A laser scanner at the corner of a driverless vehicle looks out through a horizontal slot between body and skirt. This part closes the back of the slot near the corner and ties the skirt to the body. Positions are from the vehicle's centreline and inward from its end face.

- Body floor above: underside 200 mm over the ground. Skirt top below: 155 mm. Both are welded to it.
- The slot's middle wall ends at 434.5 mm from the centreline, its front face 110 mm in.
- It must reach the bulkhead 490 mm in.
- Behind 130 mm depth the skirt's top sheet starts 590 mm from the centreline. The scanner's side is at 638 mm.
- Left-hand and right-hand places, two of each per vehicle.
- Indoors, painted with the chassis; light bumps through the skirt.
- Quantity: 24 a year.

The slot's back has to turn a corner, from running across the vehicle to running along it. One strip with one fold does that without a weld at the corner. I cut it from 4 mm S235, which folds easily and is thick enough to weld to the heavier floor.

The strip is 45 mm high, exactly the gap between skirt and floor. It starts at 435.5 mm, which leaves 1 mm to the middle wall for the weld. The fold, with a 4 mm inside radius, puts the outer face at 610 mm. There the strip stands on the skirt's top sheet and stays 28 mm clear of the scanner. The long leg measures 380 mm over the fold and ends at the bulkhead.

Both edges are plain, so the piece turned upside down serves the other side.

The part in FreeCAD (millimetres):

```python
"""Slot corner."""

import math
import FreeCAD as App
import Part
from FreeCAD import Vector

HALF_L = 2350
SKIRT_TOP = 155
SLOT_TOP = 200
BULK_T = 12
END_Y = 1848
BAY_D = HALF_L - END_Y - BULK_T
FOLD_T = 4
BAY_X = 610
SLOT_D = 110  # depth of the scan slot across the end
SKIRT_SEAM = 435


def make_slot_corner():
    """The slot's back runs on from the seam and round to the end bulkhead.
    Drawn for the right-hand place: x counts from the vehicle's centreline, y is the height from the slot's middle, 177.5 over the ground,
    and z points out of the end face; the front face, 110 in, lies on z = 4."""
    x, half = BAY_X - 2 * FOLD_T, (SLOT_TOP - SKIRT_TOP) / 2
    x0 = SKIRT_SEAM + 0.5
    r_in, r_out = FOLD_T, 2 * FOLD_T
    z_bend = -r_in
    z_end = z_bend - (BAY_D - SLOT_D - 2 * FOLD_T)

    def at(px, pz):
        return Vector(px, -half, pz)

    def bend(r):
        d = r * math.sqrt(0.5)
        return Part.Arc(at(x, z_bend + r), at(x + d, z_bend + d), at(x + r, z_bend)).toShape()

    inner = [at(x0, 0), at(x, 0), at(x + r_in, z_bend), at(x + r_in, z_end)]
    outer = [at(x + r_out, z_end), at(x + r_out, z_bend), at(x, FOLD_T), at(x0, FOLD_T)]
    profile = Part.Wire([
        Part.makeLine(inner[0], inner[1]),
        bend(r_in),
        Part.makeLine(inner[2], inner[3]),
        Part.makeLine(inner[3], outer[0]),
        Part.makeLine(outer[0], outer[1]),
        bend(r_out),
        Part.makeLine(outer[2], outer[3]),
        Part.makeLine(outer[3], inner[0]),
    ])
    return Part.Face(profile).extrude(Vector(0, 2 * half, 0))


result = make_slot_corner()
Part.show(result)
```
